The toy robot's head is made of a face and a helmet, and their joint shows on top. I want a dark ornament there that hides it. The head weighs about 15 g and gets thrown to the floor in every round, so nothing thin or sharp, please.

Take the joint as y = 0, front negative, and the face's flat top as z = 0. That flat is about 18.5 mm wide at the joint, runs forward about 5 mm and rounds off toward its front corners. Behind the joint the helmet has a slot 16.5 mm wide, open down to the level of the flat, that ends at y 6.7; the helmet's top stands 2.3 mm above the flat. The ornament is fixed to the face only, after the head is closed, and may rise about 6 mm. We need 100,000 a year, in the same plastic family as the head, so that one cement works.

A low, faceted block does it: 16 mm wide, 10 mm long and 4.4 mm high. It starts 3.4 mm in front of the joint, on the face's flat, and runs back to y 6.6 in the helmet's slot. That leaves about 0.2 mm at each side and 0.1 mm behind, so the joint disappears under it. The block alone would leave about 1.3 mm bare at each end of the flat. So it has a blunt shoulder on each side, just in front of the joint, about 1 mm long and 1.2 mm high. The two reach 18.5 mm across, which covers the flat to its ends, and stay 0.1 mm clear of the helmet.

Its front narrows to 10.8 mm, because the flat rounds off there. All sides slope inward toward the top, which avoids thin edges in a fall and lets the part leave an open-and-shut mould. A notch about 4 mm wide splits the front.

ABS bonds to the face with the same cement. The rear is hollowed from below, leaving a roof of about 1.8 mm, since a block this thick would sink at the surface. The front stays solid underneath and gives the glue its area. Beside the notch it would still be about 3 mm thick and sink too, at least in the half away from the gate, which is fed only through walls of about 1.5 mm round the notch. So the hollow runs 2 mm further forward on both sides of the notch, up to the joint, under the same roof of about 1.8 mm. That leaves about 2 mm there and takes nothing from the glue, which lies in front of the joint. The gate sits on one side edge, 1.5 mm behind the joint, hidden in the slot. Only 0.2 mm is free there, too little for the gate's stub, so that edge has a recess 1.5 mm wide and 0.5 mm deep. It is open at the top, so that the mould half that shapes the sides shapes it too, and the gate can run straight in at the foot.

The part in build123d (millimetres):

```python
"""Crest. Here the joint of face and helmet lies at y = -10, and the face's flat top at z = DOME_TOP."""

from build123d import *

DOME_TOP = 76
CREST = ((5.4, -13.4, DOME_TOP), (8, -10, DOME_TOP), (8, -3.4, DOME_TOP), (7.6, -8, 78.3), (7.6, -3.5, 78.3), (3.8, -8.6, 80.2), (5.4, -6.5, 80.4), (5.6, -3.6, 80.4))
SHOULDER = ((9.25, -10.1, DOME_TOP), (8.8, -11.1, DOME_TOP), (9, -10.2, 77.2), (8.6, -10.9, 77.2))  # covers the ends of the flat, clear of the helmet
HOLLOW_ARM = ((3.3, -10, DOME_TOP), (5.4, -10, DOME_TOP), (3.4, -9.9, 76.5), (4.4, -9.9, 76.5), (3.6, -8, 78.2), (4.2, -8, 78), (3.3, -7, DOME_TOP), (5.6, -7, DOME_TOP), (3.6, -7, 78.4), (4.7, -7, 78.4))  # beside the notch
SIDES = (1, -1)  # the robot's left and right


def facets(corners, side=0):
    """A convex block through its corners: on one side (1 or -1), or across the middle (0)."""
    with BuildPart() as block:
        ConvexPolyhedron([(s * x, y, z) for x, y, z in corners for s in ((side,) if side else SIDES)])
    return block.part.solid()


with BuildPart() as crest:
    add(facets(CREST))
    add(facets(SHOULDER))
    add(facets([(1.9, -14, 77.5), (1.8, -9.4, 77.6), (2.1, -14, 82), (2, -9.2, 82)]), mode=Mode.SUBTRACT)
    add(facets([(5.8, -8, DOME_TOP), (5.8, -4.8, DOME_TOP), (5, -7.2, 78.6), (5, -5, 78.6)]), mode=Mode.SUBTRACT)
    add([facets(HOLLOW_ARM, side) for side in SIDES], mode=Mode.SUBTRACT)
    # The recess for the gate's stub, which widens toward its open top
    add(facets([(x, y, z) for z, more in ((DOME_TOP - 1, 0), (DOME_TOP + 3, 0.05)) for x in (7.5 - more, 9) for y in (-9.25 - more, -7.75 + more)], 1), mode=Mode.SUBTRACT)

result = crest.part
```
